A slip clutch in a robot's arm joint is loaded by a disc spring behind a ball bearing. The part wanted here sets that spring from outside, with the joint closed. Heights are from the bearing's outer face, outward positive.

- It screws into the hub's M22 x 1 thread; the hub ends at -0.7.
- It pushes the bearing's inner ring, bore 25, outside 28.8, and must not touch the outer ring. Force 6 kN, up to 9.
- Below it, a washer's top lies at -7.25, held by an M4 countersunk screw with a 9 mm head. That screw must come out with this part in place.
- It carries a ring magnet, 16 x 12 x 2, flush with its outer end, for a sensor whose face is at 2.75.
- It must be able to go 0.7 deeper than its normal place.
- Two per robot, ten a year.

I make it as a short hollow screw with a flange. The flange is 28.5 across, so it covers the inner ring and stays off the outer one, and 2.3 thick, which leaves 0.45 mm to the sensor.

That thin flange decides the material. The magnet's seat is sunk behind its root, so the whole load passes through the wall between seat and neck, 2.3 mm thick and 18.4 in mean diameter. At 9 kN the ring bends it with a lever of about 4.2 mm: 9,000 x 4.2 / (π x 18.4) = 654 N mm per millimetre of wall, or roughly 740 MPa, and the pull adds 70. C45 would yield, and so would 42CrMo4 bar as it is sold quenched and tempered, at 750 MPa. So it is 42CrMo4 hardened and tempered to 38 to 42 HRC, which yields at 1,000 MPa or more. The socket is broached before hardening; thread and bearing face are turned after it, in one chucking, to press the ring squarely.

A hexagon socket, 10.1 across flats, is broached right through. The M4 screw's head passes it, and since its corners measure 11.7, the key also goes through the 12 mm hole of the magnet, which lies in a 16.1 mm seat, 2 deep. A relief groove under the flange lets the thread run out. The inner end stops 0.7 mm above the washer, which is the travel asked for.

The part in build123d (millimetres):

```python
"""Adjusting plug. Z points outward from the middle of the clutch's worm wheel; the bearing's outer face lies at z = 19.75."""

import math
from build123d import *

CUT = Mode.SUBTRACT
FINE = 1  # pitch of the threads that set the slip clutches
BEARINGS = {6002: (15, 32, 9), 7901: (12, 24, 6), 696: (6, 15, 5), 6804: (20, 32, 7), 6805: (25, 37, 7)}
WHEEL_FACE = 11
SLIP_FACE = 43
SLIP_DISC_T = 3
SHIM = (25, 30, 0.5)
SLIP_LINING = (25.2, SLIP_FACE, 0.5)
DISC_SPRING_FITTED = 3.25
ADJUSTER_THREAD, ADJUSTER_FLANGE, ADJUSTER_KEY, ADJUSTER_ROOM = 22, (28.5, 2.3), 10, 0.7
HUB_FLOOR = 9.5
WASHER_T, RING_MAGNET = 3, (12, 16, 2)


def polar(r, angle, centre=(0, 0)):
    return (centre[0] + r * math.cos(math.radians(angle)), centre[1] + r * math.sin(math.radians(angle)))


def circle_of(d, count, first=0, centre=(0, 0)):
    return [polar(d / 2, first + k * 360 / count, centre) for k in range(count)]


def outline(points, radius=0, plane=Plane.XY):
    """A polygon with rounded corners, as a sketch."""
    with BuildSketch() as sketch:
        Polygon(*points, align=None)
        if radius:
            fillet(sketch.vertices(), radius)
    return plane * sketch.sketch


def prism(points, start, end, radius=0, plane=Plane.XY, mode=Mode.ADD):
    extrude(outline(points, radius, plane.offset(start)), end - start, dir=plane.z_dir, mode=mode)


def turned(profile, mode=Mode.ADD):
    """Revolves a profile of (diameter, z) about Z."""
    revolve(outline([(d / 2, z) for d, z in profile], plane=Plane.XZ), Axis.Z, mode=mode)


def solid_of(outside, bore=0):
    """A turned piece from its outside, as (diameter, z) upward, with a plain bore."""
    turned([(bore, outside[0][1]), *outside, (bore, outside[-1][1])])


def cut_round(points, d, z0=-1, z1=30):
    with Locations(*[(x, y, (z0 + z1) / 2) for x, y in points]):
        Cylinder(d / 2, z1 - z0, mode=CUT)


def hexagon(flats, z0, z1, mode=Mode.ADD):
    prism(circle_of(flats / math.cos(math.pi / 6), 6), z0, z1, mode=mode)


HUB_JOURNAL, HUB_SEAT, HUB_BEARING = BEARINGS[6805]
DISC_FROM = WHEEL_FACE / 2 + SLIP_LINING[2]
DISC_TO = DISC_FROM + SLIP_DISC_T
SHIM_Z = DISC_TO + DISC_SPRING_FITTED
FAR_BEARING = SHIM_Z + SHIM[2]  # its inner face
ADJUSTER_SEAT = FAR_BEARING + HUB_BEARING
ADJUSTER_FROM = HUB_FLOOR + WASHER_T + ADJUSTER_ROOM
ADJUSTER_TO = ADJUSTER_SEAT + ADJUSTER_FLANGE[1]
ADJUSTER_NECK, ADJUSTER_RELIEF, MAGNET_SEAT = ADJUSTER_THREAD - 1.3 * FINE, (ADJUSTER_SEAT - 1.5 * FINE, ADJUSTER_SEAT), RING_MAGNET[1] + 0.1
ADJUSTER_OUTSIDE = [(ADJUSTER_THREAD - 1, ADJUSTER_FROM), (ADJUSTER_THREAD, ADJUSTER_FROM + 0.5), (ADJUSTER_THREAD, ADJUSTER_RELIEF[0]), *[(ADJUSTER_NECK, z) for z in ADJUSTER_RELIEF],
                    (ADJUSTER_FLANGE[0], ADJUSTER_SEAT), (ADJUSTER_FLANGE[0], ADJUSTER_TO)]

with BuildPart() as plug:
    solid_of(ADJUSTER_OUTSIDE)
    hexagon(ADJUSTER_KEY + 0.1, ADJUSTER_FROM, ADJUSTER_TO, CUT)
    cut_round([(0, 0)], MAGNET_SEAT, ADJUSTER_TO - RING_MAGNET[2], ADJUSTER_TO)

result = plug.part
```
